The right side of a cargo carrier's bed needs a wall that also keeps the mud of two wheels off the load; 200 are made a year. Take x outward from the hull's side, y forward from mid-length and z up from a row of M6 hull bolts at y ±250, ±500 and ±682. Inside it stands a frame of 20 mm tube, 1,400 long, with its outer face at x 0, uprights, and rails at z 8 to 28 and 203 to 223, with M6 gate bolts at y ±665, z 18. The tyres are 580 mm across, centred at y ±430, z −172, fill x 40 to 210 and have no springs; a flat antenna has to hang between them, sheltered from above, from two M6 screws 30 mm apart about y −80, and nothing may pass x 210.

Wall and mudguard can be one sheet, which leaves no seam for mud and saves a long weld. I take 2 mm S355: the panel brushes against trees and walls, and the stronger steel dents less at the same weight. It is laser-cut and folded twice.

The wall starts 12 mm below the hull bolts and turns outward 180 mm above them. The tyres reach z 118, and since they don't move up, the gap only has to pass mud. The fender rises at 20° for 174 mm, so the gap grows from about 75 mm at the tyre's inner side. Then it falls at 30° for 42 mm. This second fold stiffens the free edge and turns spray down. The edge ends at x 201, so all but 9 mm of the tyre is covered. Its corners are cut back by 48 mm. All M6 holes are 6.6 mm, those of the antenna 28 mm up the fender.

The model, in CadQuery:

```python
"""Right side panel.

The origin is the root of the fender, in the sheet's middle: x 1, y 0, z 180 in the brief.
The heights below are from the ground, with the hull bolts at 462.
"""

from math import cos, radians, sin
import cadquery as cq

SIDES = (1, -1)
CLEAR = {3: 3.4, 4: 4.5, 5: 5.5, 6: 6.6, 8: 9, 10: 11, 12: 13.5}  # ISO 273, medium
SIDE_Z = 470
BASKET_L = 1400
TUBE = 20
RAIL_TOP = 685
BASKET_Y = BASKET_L / 2
RAIL_ZS = (SIDE_Z + TUBE / 2, RAIL_TOP - TUBE / 2)
GATE_BOLT_Y = 665
PANEL_T, PANEL_FOOT_Z, FLARE_Z = 2, 450, 642
FLARE, FLARE_L = 20, 174  # the fender rises at this angle, for this length
BRIM, BRIM_L, BRIM_CUT = 30, 42, 48  # then falls to its edge, whose ends are cut back
PANEL_BOLT_Z, PANEL_BOLT_YS = 462, (-682, -500, -250, 250, 500, 682)
DUCT_Y = -80
ANTENNA_UP, ANTENNA_BOLT_PITCH = 28, 30  # along the fender from its root


def polar(radius, angle):
    return radius * cos(radians(angle)), radius * sin(radians(angle))


ridge = cq.Vector(*polar(FLARE_L, FLARE))
edge = ridge + cq.Vector(*polar(BRIM_L, -BRIM))
foot = PANEL_FOOT_Z - FLARE_Z

# From the middle line to the sheet's outer face, at the two bends and at the edge
root_out = cq.Vector(*polar(PANEL_T / 2 / cos(radians((90 - FLARE) / 2)), 90 + (90 + FLARE) / 2))
ridge_out = cq.Vector(*polar(PANEL_T / 2 / cos(radians((FLARE + BRIM) / 2)), 90 + (FLARE - BRIM) / 2))
edge_out = cq.Vector(*polar(PANEL_T / 2, 90 - BRIM))

outer = [root_out, ridge + ridge_out]
inner = [root_out * -1, ridge - ridge_out]
section = [
    (-PANEL_T / 2, foot),
    *[(p.x, p.y) for p in outer],
    ((edge + edge_out).x, (edge + edge_out).y),
    ((edge - edge_out).x, (edge - edge_out).y),
    *[(p.x, p.y) for p in reversed(inner)],
    (PANEL_T / 2, foot),
]


def bends(corners):
    """Selects the long edges at the section's corners."""
    first, second = [cq.selectors.NearestToPointSelector((p.x, 0, p.y)) for p in corners]
    return first + second


# The inside radius of the bends is one thickness
panel = (
    cq.Workplane("XZ")
    .polyline(section)
    .close()
    .extrude(BASKET_Y, both=True)
    .edges(bends(outer))
    .fillet(2 * PANEL_T)
    .edges(bends(inner))
    .fillet(PANEL_T)
)

brim_plane = cq.Plane(
    origin=(edge.x, 0, edge.y),
    xDir=(cos(radians(BRIM)), 0, -sin(radians(BRIM))),
    normal=(sin(radians(BRIM)), 0, cos(radians(BRIM))),
)
for s in SIDES:
    corner = (
        cq.Workplane(brim_plane)
        .polyline([(0, s * BASKET_Y), (2 * PANEL_T - BRIM_L, s * BASKET_Y), (0, s * (BASKET_Y - BRIM_CUT))])
        .close()
        .extrude(PANEL_T, both=True)
    )
    panel = panel.cut(corner)

bolts = (
    cq.Workplane("YZ")
    .pushPoints(
        [(y, PANEL_BOLT_Z - FLARE_Z) for y in PANEL_BOLT_YS]
        + [(s * GATE_BOLT_Y, RAIL_ZS[0] - FLARE_Z) for s in SIDES]
    )
    .circle(CLEAR[6] / 2)
    .extrude(PANEL_T, both=True)
)

fender_plane = cq.Plane(
    origin=(0, DUCT_Y, 0),
    xDir=(cos(radians(FLARE)), 0, sin(radians(FLARE))),
    normal=(-sin(radians(FLARE)), 0, cos(radians(FLARE))),
)
antenna_bolts = (
    cq.Workplane(fender_plane)
    .pushPoints([(ANTENNA_UP, s * ANTENNA_BOLT_PITCH / 2) for s in SIDES])
    .circle(CLEAR[6] / 2)
    .extrude(PANEL_T, both=True)
)

result = panel.cut(bolts).cut(antenna_bolts)
```
